- Last wheel of a toy's gearbox: slows its driver 2.8:1 and turns the output piece. Distances run outward along its axis from the gearbox's middle.
- Driver: PA6 pinion, 10 teeth, module 0.7, 20 degrees, shift +0.4, axis 13.3 mm away, face from 3.0 to 6.5 mm.
- Inner bearing: a fixed stub axle, 4.4 mm across, with a shoulder at 3.45 mm and its end at 6.1.
- The output piece has its own bearing in the housing. It presses in with a cross stub, 4.8 mm over the tips and 5.0 long, up to a shoulder at 12.6 mm.
- Another wheel passes 8.5 mm from the axis, between 7.0 and 9.2 mm. Beyond it a third passes 6.5 mm from the axis, between 10.0 and 11.9 mm.
- The housing leaves a radius of 10.8 mm.
- Torque: up to 0.19 N m stalled. Greased.
- 60,000 a year.

Ten driving teeth and 2.8:1 make 28 teeth. With a shift of -0.4 they mesh at 13.3 mm, and the tips reach 10.2 mm, inside the housing's 10.8.

Stall puts 0.19 N m / 9.8 mm = 19 N on a tooth. The face runs from 3.6 to 6.3 mm. The shift leaves a tooth only 1.0 mm thick at its root. With sharp corners there, its form factor would be about 0.16, and 19 / (2.7 x 0.7 x 0.16) is about 63 MPa, barely under acetal's yield of some 65, before the corners raise the stress further. The roots are therefore rounded by 0.2 mm: that clears the pinion's tips and leaves about 52 MPa, which acetal holds. It also runs well against the PA6 pinion.

The teeth end before the passing wheel, which overlaps them and keeps the gear on its stub. From there only an 8 mm hub goes on, to 12.6 mm. It holds a cross socket for the output piece, with 0.2 mm left beyond the stub's end. A 4.6 mm bore under the teeth puts the bearing in line with the load.

The gear is injection moulded with teeth and hub in one mould half, and gated in a dimple in the wheel's back, clear of the shoulder.

The model, in build123d:

```python
"""Output gear."""

import math
from collections import namedtuple
from functools import cache
from build123d import *

DRAFT = 0.6
CROSS, CROSS_ARM = 4.74, 1.9  # a cross hole grips the axle's tips
LEAD = 0.3  # chamfer on what is pushed together
Teeth = namedtuple("Teeth", "module count shift")
LAST_WHEEL = Teeth(0.7, 28, -0.4)
PRESSURE_ANGLE, BACKLASH, PINION_TIP, WHEEL_TIP = 20, 0.2, 0.9, 1  # backlash and tips in modules
ROOT_ROUND = 0.2  # relieves the teeth's roots, and ends below the pinion's tips
GATE_DIMPLE, GATE_DEEP = 2, 0.5  # sinks a gate's stub under the gear's face
THIRD_LANES = (1.2, 3, 6.5)  # wheel, pinion
SECOND_LANES = (1.2, 7, 9.2)  # pinion, wheel
CROWN_LANES = (6.6, 6.9, 10.3, 11.1, 11.9)  # thrust collar, pinion, boss, disc
OUTPUT_LANES = (3.6, 6.3, 7.4, 12.6)  # wheel, the floor of its cross socket, hub
STUB = 4.4
STUB_PLAY = 0.2
OUTPUT_HUB = 8
Z = Vector(0, 0, 1)


def drafted(depth):
    return depth * math.tan(math.radians(DRAFT))


def polar(length, angle):
    return length * math.cos(math.radians(angle)), length * math.sin(math.radians(angle))


@cache
def cross(tips, arm):
    with BuildSketch() as section:
        Rectangle(2 * tips, arm)
        Rectangle(arm, 2 * tips)
        Circle(tips / 2, mode=Mode.INTERSECT)
    return section.sketch


@cache
def cross_socket(deep):
    """Blind cross hole that opens toward +z from z = 0."""
    with BuildPart() as hole:
        extrude(cross(CROSS - 0.02, CROSS_ARM - drafted(deep) / 2), deep, taper=-DRAFT)
    return hole.part


def post(at, d, z0, z1):
    """A round boss or core pin that narrows from z0 toward z1."""
    with BuildPart() as cone:
        with BuildSketch(Plane.XY.offset(z0)):
            with Locations(at):
                Circle(d / 2)
        extrude(amount=z1 - z0, taper=DRAFT)
    return cone.part


def bore(at, d, mouth, floor, lead=LEAD):
    """A straight hole along z with a lead-in at its mouth."""
    with BuildPart() as hole:
        with BuildSketch(Plane.XZ):
            Polygon((0, mouth), (d / 2 + lead, mouth), (d / 2, mouth + math.copysign(LEAD, floor - mouth)), (d / 2, floor), (0, floor), align=None)
        revolve(axis=Axis.Z)
    return Pos(at) * hole.part


@cache
def gear_outline(teeth):
    """Involute teeth."""
    m, count, shift = teeth
    alpha = math.radians(PRESSURE_ANGLE)
    pitch = m * count / 2
    base, root, tip = pitch * math.cos(alpha), pitch - m * (1.25 - shift), pitch + m * (shift + (WHEEL_TIP if shift < 0 else PINION_TIP))

    def flank(r, side, centre):
        roll = math.acos(min(base / r, 1))
        half = (math.pi / 2 + 2 * shift * math.tan(alpha) - BACKLASH / 2) / count + math.tan(alpha) - alpha - math.tan(roll) + roll
        return polar(r, centre + side * math.degrees(half))

    start = max(base, root + 0.1 * m)
    radii = (start, (2 * start + tip) / 3, tip)
    with BuildSketch() as outline:
        with BuildLine():
            for k in range(count):
                centre, after = 360 * k / count, 360 * (k + 1) / count
                ThreePointArc(*[flank(r, -1, centre) for r in radii])
                Line(flank(tip, -1, centre), flank(tip, 1, centre))
                ThreePointArc(*[flank(r, 1, centre) for r in reversed(radii)])
                Polyline(flank(start, 1, centre), flank(root, 1, centre), flank(root, -1, after), flank(start, -1, after))
        make_face()
        fillet([corner for corner in outline.vertices() if math.hypot(corner.X, corner.Y) < root + 0.01], ROOT_ROUND)
    return outline.sketch


def toothed(teeth, z0, z1):
    with BuildPart() as wheel:
        extrude(Pos(0, 0, z0) * gear_outline(teeth), z1 - z0, dir=Z)
    return wheel.part


GATES = {"crown": (3.2, 0, CROWN_LANES[-1]), "second": (5.5, 0, SECOND_LANES[-1]), "third": (5.5, 0, THIRD_LANES[0]), "output": (6, 0, OUTPUT_LANES[0])}  # on the wheels' backs, clear of what they run against


def dimple(gear):
    with BuildPart() as sunk:
        with Locations(GATES[gear]):
            Cylinder(GATE_DIMPLE / 2, 2 * GATE_DEEP)
    return sunk.part


back, face, floor, end = OUTPUT_LANES
with BuildPart() as piece:
    add([toothed(LAST_WHEEL, back, face), post((0, 0), OUTPUT_HUB, face, end)])
    add([bore((0, 0), STUB + STUB_PLAY, back, floor - 0.9, lead=0.15), Pos(0, 0, floor) * cross_socket(end - floor), dimple("output")], mode=Mode.SUBTRACT)

result = piece.part
```
